In a toy car whose body opens by itself, this part keeps fingers away from motor, circuit board and leads.

Datum: x rearward from the motor's axis, y outward from the gearbox's side, z up from the chassis floor.

- Motor: x ±10.1, y 0 to 28.4 with its terminals, top at z 15.15. Its seat on the gearbox is x ±11.5, y to 6.5, top at z 16.6.
- Board: x 12.3 to 34.3, y 1.5 to 29.5; plugs and leads reach z 15.
- A sliding plate passes overhead at z 16.4 and may rest on the part.
- A chassis rim, 6 high, runs along y 29.8 to 31.25; stay within its outer face. A second one, 5.8 high and 1.9 wide, slants in to meet it from x -24.2, y 20.5 to x -9.6, y 30.1.
- A door lug 1.5 wide enters over the rim at x 11.1, up to z 10.5 and y 25.9. It may arrive up to 2 mm rearward.
- The battery bay starts at x 38.4, out to y 17.3. A 0.9 mm lead leaves beside it at y 19.4, z 5.6.
- A boss stands out from the gearbox's side at x 22.9 to 29.9, y to 2.9, from z 16.6 up. Behind it, at x 31.8, two 0.9 mm lamp leads leave upward at y 1.6 and 2.6.
- Indoor use, 1.5 m drops; 100,000 a year.

Height decides this part: only 1.25 mm lies between the motor and the sliding plate. The top is therefore 1.1 mm thick, with its underside at z 15.2 and its upper face at 16.3, where it also carries the plate. A flat underside would leave only 0.05 mm over the motor, less than a moulded height spreads, so a high motor would push the top up against the plate. The underside is therefore sunk by 0.2 mm over the motor, which leaves a 0.9 mm wall there and 0.25 mm of air. The side walls are 1.2 mm.

I mould it in ABS, which stands drops and takes thread-forming screws. It is an open box, so one core forms the inside and the notches in the rim. The ends of the walls lean by 3.5°, where the mould halves close. Edges are rounded 1.8 mm outside and 0.6 mm inside, which keeps the wall even.

The outer wall stands on the chassis rim. A notch with more room to the rear lets a sagging door's lug in. It narrows from 4.6 mm at the rim's top to 4 mm at its own. Level with the lug's top, 2.25 mm is free behind the lug, which may arrive 2 mm rearward; a notch 0.5 mm shorter would leave only 1.75 mm and catch it. Another notch lets the lead out, and the top is cut back round the motor's seat and at the gearbox's boss, where the lamp leads come out.

Two bosses take 2.3 mm screws from below. One stands outside the front wall and one in the rear corner, clear of motor and board.

The part in build123d (millimetres):

```python
"""Cover. Shuts motor, board and leads in. It stands on the floor and the chassis' rim, and its top lies level with the battery bay's, under the sliding plate.

Drawn from the car's own origin, with the axes the same way round: the brief's datum lies at x 98.2, y 12.5, z 7.8.
"""

import math
from build123d import *

WALL = 2
DRAFT = 0.7  # degrees, on ribs, bosses and inner walls
SHUT_OFF = 3.5  # degrees, on rims along which the halves of a mould close
PILOT = 1.8
BOSS = 4.6
DEEP_PILOT = 7.3
FLOOR = (5.8, 7.8)
CELL_X = 161
BAY_FRONT = CELL_X - 22.4
BAY_Y = 27.8
BAY_ROOF = 22.3
DECK = BAY_ROOF + 1.8
COVER_X, COVER_WALL, COVER_CORNERS, COVER_SCREWS = (84.8, 140.6), 1.2, (2.2, 3.4), [(82.6, 27), (136.8, 38.5)]
TURRET_X = 66
SLEEVE_L = 6.5
MODULE = 0.5
SHIFT = 0.3
PINION = 10
SPUR = 40
WORM_WHEEL = 30
MIDDLE_GEAR = 32
CRANK_GEAR = 36
WORM_D = 6


def centres(a, b):
    return MODULE * (a + b) / 2


def polar(centre, radius, degrees):
    return centre[0] + radius * math.cos(math.radians(degrees)), centre[1] + radius * math.sin(math.radians(degrees))


def heading(a, b):
    return math.degrees(math.atan2(b[1] - a[1], b[0] - a[0]))


IDLER_X = TURRET_X + centres(SPUR, SPUR) - 2 * SHIFT * MODULE
UPRIGHT_X = IDLER_X + centres(SPUR, PINION)
WORM_WHEEL_AT = (UPRIGHT_X + (WORM_D + MODULE * WORM_WHEEL) / 2, 21.9)
MIDDLE_SLANT, CRANK_SLANT = -21, 58
MIDDLE_AT = polar(WORM_WHEEL_AT, centres(PINION, MIDDLE_GEAR), MIDDLE_SLANT)
CRANK_AT = polar(MIDDLE_AT, centres(PINION, CRANK_GEAR), CRANK_SLANT)
BOX_Y = 12.5
DOOR_LUG_X = 109.3
RIM_Y = (42.3, 43.75)
RIM_TOP = FLOOR[1] + 6
DOOR_LUG_ROOM = (1.8, 3.7)  # ahead of the lug's middle and behind it, at the notch's foot; the notch narrows upward


def outline(path):
    """A closed face through corners; a list among them is a smooth curve."""
    runs = [step if isinstance(step, list) else [step] for step in path]
    edges = []
    for run, following in zip(runs, runs[1:] + runs[:1]):
        if len(run) > 1:
            edges.append(Edge.make_spline([Vector(*p) for p in run]))
        if math.dist(run[-1], following[0]) > 1e-6:
            edges.append(Edge.make_line(run[-1], following[0]))
    return upright(Face(Wire(edges)))


def upright(face):
    return face if face.normal_at().Z > 0 else -face


def oblong(x0, x1, y0, y1, r=0):
    face = outline([(x0, y0), (x1, y0), (x1, y1), (x0, y1)])
    return upright(face.fillet_2d(r, face.vertices())) if r else face


def rounded(path, radius, hollow=None):
    """A closed face, drawn anticlockwise, whose corners are rounded: all alike, the hollow ones by a radius of their own, or each by its own from a list."""
    arcs = []
    for k, (before, corner, after) in enumerate(zip(path[-1:] + path[:-1], path, path[1:] + path[:1])):
        back, ahead = heading(corner, before), heading(corner, after)
        half = ((ahead - back + 180) % 360 - 180) / 2
        r = radius[k] if isinstance(radius, list) else hollow if hollow and half > 0 else radius
        leg, reach = r / math.tan(math.radians(abs(half))), r / math.sin(math.radians(abs(half)))
        arcs.append((polar(corner, leg, back), polar(corner, reach - r, back + half), polar(corner, leg, ahead)))
    lines = [Edge.make_line(arc[2], following[0]) for arc, following in zip(arcs, arcs[1:] + arcs[:1])]
    return upright(Face(Wire([edge for arc, line in zip(arcs, lines) for edge in ([line] if arc[0] == arc[2] else [Edge.make_three_point_arc(*arc), line])])))


def strap(a, b, d, d_end=None):
    """Two circles and the tangents that join them."""
    ra, rb, way = d / 2, (d_end or d) / 2, heading(a, b)
    side = math.degrees(math.acos((ra - rb) / math.dist(a, b)))
    p, q, r, s = polar(a, ra, way + side), polar(a, ra, way - side), polar(b, rb, way - side), polar(b, rb, way + side)
    return upright(Face(Wire([Edge.make_three_point_arc(p, polar(a, ra, way + 180), q), Edge.make_line(q, r), Edge.make_three_point_arc(r, polar(b, rb, way), s), Edge.make_line(s, p)])))


def inset(edge, by):
    """A closed outline moved inward, its corners kept sharp."""
    if any(side.geom_type != GeomType.LINE for side in edge.edges()):
        return edge, edge.offset_2d(-by, Kind.INTERSECTION)
    corners = [side @ 0 for side in edge.order_edges()]
    sides = [(b - a).normalized() for a, b in zip(corners, corners[1:] + corners[:1])]
    inward = Vector(0, 0, math.copysign(1, sum(a.cross(side).Z * (b - a).length for a, b, side in zip(corners, corners[1:] + corners[:1], sides))))
    moved = [corner + inward.cross(a + b) * by / (1 + a.dot(b)) for corner, a, b in zip(corners, sides[-1:] + sides[:-1], sides)]
    return Wire.make_polygon(corners), Wire.make_polygon(moved)


def prism(face, root, tip, draft=0.0, plane=Plane.XY):
    """The face drawn from one level of the plane to another, narrowing by the draft."""
    high = (0, 0, abs(tip - root))
    if draft:
        foot, top = inset(face.outer_wire(), high[2] * math.tan(math.radians(draft)))
        solid = Solid.make_loft([foot, top.translate(high)], ruled=True)
    else:
        solid = Solid.extrude(face, high)
    return plane * (solid if tip > root else solid.mirror(Plane.XY)).translate((0, 0, root))


def post(centre, d, root, tip, draft=DRAFT, plane=Plane.XY):
    """A round boss or hole, d across at its root."""
    high = abs(tip - root)
    base = Plane((*centre, root), (1, 0, 0), (0, 0, 1 if tip > root else -1))
    solid = Solid.make_cone(d / 2, d / 2 - high * math.tan(math.radians(draft)), high, base) if draft else Solid.make_cylinder(d / 2, high, base)
    return plane * solid


def bore(centre, d, mouth, end, lead=0.3, plane=Plane.XY):
    """A hole with a lead-in at its mouth. A deep one goes on with draft."""
    way, deep = 1 if end > mouth else -1, abs(end - mouth)
    plain = deep if deep <= 2.5 * d else lead + 2
    floor = [(d / 2 - (deep - plain) * math.tan(math.radians(DRAFT)), end)] if plain < deep else []
    section = outline([(0, mouth - way * 0.1), (d / 2 + lead + 0.1, mouth - way * 0.1), (d / 2, mouth + way * lead), (d / 2, mouth + way * plain), *floor, (0, end)])
    return plane * Solid.revolve(Plane.XZ * section, 360, Axis.Z).translate((*centre, 0))


def cut(*solids):
    for solid in solids:
        add(solid, mode=Mode.SUBTRACT)


def keep(solid):
    add(solid, mode=Mode.INTERSECT)


def cover_body(depth=0):
    """The cover's rounded outside, sunk by depth and open toward the gearbox."""
    (front, rear), outer, inside = COVER_X, RIM_Y[1] - depth, COVER_WALL / 2
    plan = rounded([(front + depth, 0), (rear - depth, 0), (rear - depth, outer), (front + depth, outer)], [0, 0, *(r - depth for r in COVER_CORNERS)])
    body = prism(plan, FLOOR[1], DECK - min(depth, COVER_WALL - 0.1), 0.55)
    return body.fillet(inside + COVER_WALL - depth, body.edges().group_by(Axis.Z)[-1].filter_by_position(Axis.Y, 1, 50))


def cover_reach():
    """Where the cover may stand, beside the gearbox and the bay. The ends of its walls lean enough for the halves of a mould to close there."""
    x, lean = BAY_FRONT - WALL - 0.1, (DECK - FLOOR[1]) * math.tan(math.radians(SHUT_OFF))
    inner, behind = BOX_Y + 0.45 - lean, BAY_Y + 3
    return prism(outline([(70, inner), (x, inner), (x, behind), (155, behind), (155, 60), (70, 60)]), FLOOR[1], DECK, SHUT_OFF)


def cover_notches():
    """What the cover leaves to the chassis' rims, the door's lug, a lead, the motor and its seat, and the gearbox's boss with the lamp leads behind it."""
    (front, rear), low = COVER_X, FLOOR[1] - 1
    rims = outline([(front - 1, 36), (front + 2.6, 38.2), (front + 4.4, RIM_Y[0] - 0.8), (rear + 1, RIM_Y[0] - 0.8), (rear + 1, 50), (front - 1, 50)])
    under = [(rims, RIM_TOP), (oblong(DOOR_LUG_X - DOOR_LUG_ROOM[0], DOOR_LUG_X + DOOR_LUG_ROOM[1], 40, 50), RIM_TOP + 5), (oblong(rear - 3, rear + 1, BAY_Y + 1, BAY_Y + 5.6), FLOOR[1] + 9)]
    beside = [oblong(UPRIGHT_X - 11.6, UPRIGHT_X + 11.6, 0, BOX_Y + SLEEVE_L + 0.3), oblong(CRANK_AT[0] - 3.9, CRANK_AT[0] + 7, 0, BOX_Y + 3.4)]
    over_motor = prism(oblong(UPRIGHT_X - 10.5, UPRIGHT_X + 10.5, 0, BOX_Y + 28.7), DECK - 2, DECK - 0.9, SHUT_OFF)  # sinks the top's underside by 0.2
    return [prism(face, low, top, SHUT_OFF) for face, top in under] + [prism(face, DECK - 2, DECK + 1) for face in beside] + [over_motor]


front, rear = COVER_X
with BuildPart() as cover:
    add(cover_body())
    cut(cover_body(COVER_WALL))
    keep(cover_reach())
    outside, inside = COVER_SCREWS
    add([prism(strap(outside, (front - 1.2, outside[1]), BOSS + 0.2), FLOOR[1], FLOOR[1] + DEEP_PILOT + 1.2, DRAFT), prism(strap(inside, (rear - 1.7, inside[1]), BOSS + 0.6, 2.6), DECK, FLOOR[1], DRAFT) & cover_body(COVER_WALL / 2)])
    cut(*[bore(at, PILOT, FLOOR[1], FLOOR[0] + DEEP_PILOT + 1.3) for at in COVER_SCREWS], post(inside, 2.8, DECK, FLOOR[0] + DEEP_PILOT + 2.8))
    cut(*cover_notches())

result = cover.part
```
